The on/off switch sits on a circuit board under the drone's deck, out of a finger's reach. Please design the button between them.

Heights are from the board's top face, on the switch's axis. The switch body is 6 mm square and 3.5 mm high. Its round stem is 3.5 mm in diameter, ends at 6.0 mm, moves 0.25 mm and needs 1.6 N. It has its own return spring. The deck's underside is at 8.8 mm on the axis and about 0.3 mm lower 6.7 mm out to each side. Its outer face is at 10.7 mm. The window in it measures 11.6 × 4.2 mm, long side across the craft.

The button must not fall out, turn or jam when pressed at one end. It is dropped onto the switch before the deck goes on. We use it outdoors in dry weather and need 60,000 a year.

The switch supplies the spring and the stop, so the button only has to pass on the push and stay square. It is a single ABS moulding.

The visible part is 11 × 3.6 mm, which leaves 0.3 mm all round in the window, and stands 0.6 mm proud of the deck. Under the deck a 13.4 × 9.1 mm flange is too large for the window, so the button can't fall out. About 0.6 mm remains above the flange's ends, enough to keep it from rubbing.

A 3.8 mm socket sits on the stem. That alone would let the button turn, so two skirts reach down beside the switch body. They overlap it by 1.2 mm, with 0.06 mm of clearance on each side at the body's top and 0.08 mm at the skirts' ends. Against tipping along its length the socket does little: with 0.3 mm of play over 1.6 mm of depth, it would let the button lean by more than 10°. The button leans about 4° before the window's edge and the deck stop it, so a press at one end has to be tested.

Three pockets are cored into the button from below, because a solid block of that size would sink at the visible face. The outer two alone would leave the middle solid, 6.2 × 3.6 mm and 5.3 mm deep above the socket, and the face would still sink there. The third, 3 × 1.4 mm, is therefore cored up from the socket, 3.8 mm deep, and ends 1.5 mm under the face like the other two. The walls between the pockets are then at most 1.7 mm thick, and the stem still bears on both sides of the middle one.

The model, in FreeCAD:

```python
"""Power button."""

import math
import FreeCAD as App
import Part
from FreeCAD import Vector

WALL = 1.4
RIB = 1.2
RIB_DRAFT = 0.7
DECK_Z = 53.4
PANEL_RISE = 0.5
BUTTON_SIZE = (11, 3.6)
BUTTON_FLANGE_Z = DECK_Z - WALL - 0.95
BOARD_Z = 42
BOARD_T = 1.2
SWITCH_W, SWITCH_BODY_H, SWITCH_H, SWITCH_STEM_D = 6, 3.5, 6, 3.5


def lean(height, degrees):
    return height * math.tan(math.radians(degrees))


def outline(xs, ys, z, inset=0, radius=None):
    """A rectangular wire between two x and two y, with its sides moved in by inset."""
    (x0, x1), (y0, y1) = sorted(xs), sorted(ys)
    x0, x1, y0, y1 = x0 + inset, x1 - inset, y0 + inset, y1 - inset
    if not radius:
        points = [Vector(x0, y0, z), Vector(x1, y0, z), Vector(x1, y1, z), Vector(x0, y1, z)]
        return Part.makePolygon(points + points[:1])
    r = radius - inset
    centres = [(x0 + r, y0 + r), (x1 - r, y0 + r), (x1 - r, y1 - r), (x0 + r, y1 - r)]
    turns = []
    for k, (x, y) in enumerate(centres):
        angles = [math.radians(180 + 90 * k + a) for a in (0, 45, 90)]
        turns.append([Vector(x + r * math.cos(a), y + r * math.sin(a), z) for a in angles])
    edges = []
    for turn, following in zip(turns, turns[1:] + turns[:1]):
        edges.append(Part.Arc(*turn).toShape())
        edges.append(Part.LineSegment(turn[-1], following[0]).toShape())
    return Part.Wire(edges)


def block(xs, ys, z0, z1, draft=RIB_DRAFT, radius=None):
    """A drafted block or rib between two x and two y, which hold at z0."""
    inset = lean(abs(z1 - z0), draft)
    return Part.makeLoft([outline(xs, ys, z0, 0, radius), outline(xs, ys, z1, inset, radius)], True, True)


def span(middle, size):
    return middle - size / 2, middle + size / 2


def make_power_button():
    """Sits with its socket on the switch's stem, and two skirts square it on the switch's body; its flange keeps it under the deck, with 0.6 to spare. The z axis is the switch's axis, and the board's top face is at z = 43.2."""
    foot, flange, skirt = BOARD_Z + BOARD_T + SWITCH_H, BUTTON_FLANGE_Z, SWITCH_W / 2 + 0.05
    top = DECK_Z + PANEL_RISE + 0.6

    button = block(span(0, BUTTON_SIZE[0] + 2.4), span(0, 2 * (skirt + RIB) + 0.6), flange, flange - RIB, radius=1.5)
    button = button.fuse(block(span(0, BUTTON_SIZE[0]), span(0, BUTTON_SIZE[1]), flange, top, 1, radius=1)).removeSplitter()
    button = button.makeFillet(0.4, [e for e in button.Edges if e.CenterOfMass.z > top - 0.01])
    button = button.fuse(block(span(0, SWITCH_STEM_D + 2.5), span(0, 2 * (skirt + RIB) + 0.1), flange - RIB, BOARD_Z + BOARD_T + SWITCH_BODY_H - 1.2)).removeSplitter()

    button = button.cut(block(span(0, BUTTON_SIZE[0]), span(0, 2 * skirt), foot - 1.6, BOARD_Z, -RIB_DRAFT))
    socket_r = (SWITCH_STEM_D + 0.3) / 2
    button = button.cut(Part.makeCone(socket_r + lean(1.6, 1), socket_r, 1.6, Vector(0, 0, foot - 1.6)))
    for side in (1, -1):  # cored from below
        button = button.cut(block((side * 3.1, side * 4.5), span(0, 1.4), flange - RIB, DECK_Z - 0.4, 1))
    button = button.cut(block(span(0, 3), span(0, 1.4), foot, DECK_Z - 0.4, 1))  # and up from the socket; the stem bears on both sides of it
    return button.removeSplitter()


result = make_power_button()
Part.show(result)
```
